This piece closes the underside of an insulated refrigerator body and separates its foam from the machine bay below.

Measure from the middle of the front edge, x to the right and y to the back. The body is 1,100 mm wide and 700 mm deep outside, and its walls are welded on round the edge. Underneath, a welded steel frame of 1,098 × 699 mm offers a seat 40 mm wide all round.

Services pass through in rubber grommets:
- 16 mm pipes at (0, 85) and (−120, 170), whose grommets need 22 mm holes
- 10 mm grommets, needing 16 mm holes, at (280, 120), (280, 210), (50, 110) and (−179, 300)

Foam poured on top bonds to it and passes down up to 1,600 N from the goods. Boards support it during the pour. The bay below is warm and sometimes damp. Quantity: 80 a year.

The frame already gives a stiff edge, and the foam bonds to nearly the whole upper face, so the floor needs no flanges or ribs of its own. It is a flat sheet of DC01 steel, 1 mm thick, cut to the body's full 1,100 × 700 mm so that the walls stand on it and are welded along its edge.

Mild steel welds directly to the frame and the walls. Powder coat after welding protects it from the damp in the bay.

The laser cuts the outline and all six holes in one setting: two of 22 mm and four of 16 mm, as the grommets need. With no folds there is no bend to keep the holes away from, so each sits exactly where its pipe or cable comes down.

CAD program (CadQuery, mm):

```python
"""Shell floor."""

import cadquery as cq

WIDTH = 1100
DEPTH = 700
FLOOR_T = 1
DRAIN_AT = (0, 85)
DRAIN_D = 16
CONDUIT_D = 10
CONDUIT_AT = (50, 110)
COOLER_W = 340
COOLER_BOX_T = 18
RISER_D = 10
MELT_AT = (-120, 170)
FAN_CABLE_Y = 300
TAIL_X = 280
OUTLET_Y = 120
INLET_Y = 210
OUTLET_D = 10
CABLE_AT = (-(COOLER_W + COOLER_BOX_T) / 2, FAN_CABLE_Y)
PORTS = [(DRAIN_AT, DRAIN_D), (MELT_AT, DRAIN_D), ((TAIL_X, OUTLET_Y), RISER_D), ((TAIL_X, INLET_Y), RISER_D), (CONDUIT_AT, CONDUIT_D), (CABLE_AT, OUTLET_D)]


part = cq.Workplane("XY").box(WIDTH, DEPTH, FLOOR_T, centered=(True, False, False))
for at, bore in PORTS:
    part = (
        part.faces(">Z")
        .workplane(origin=(0, 0, FLOOR_T))
        .pushPoints([at])
        .hole(bore + 2 * 3)
    )

result = part
```
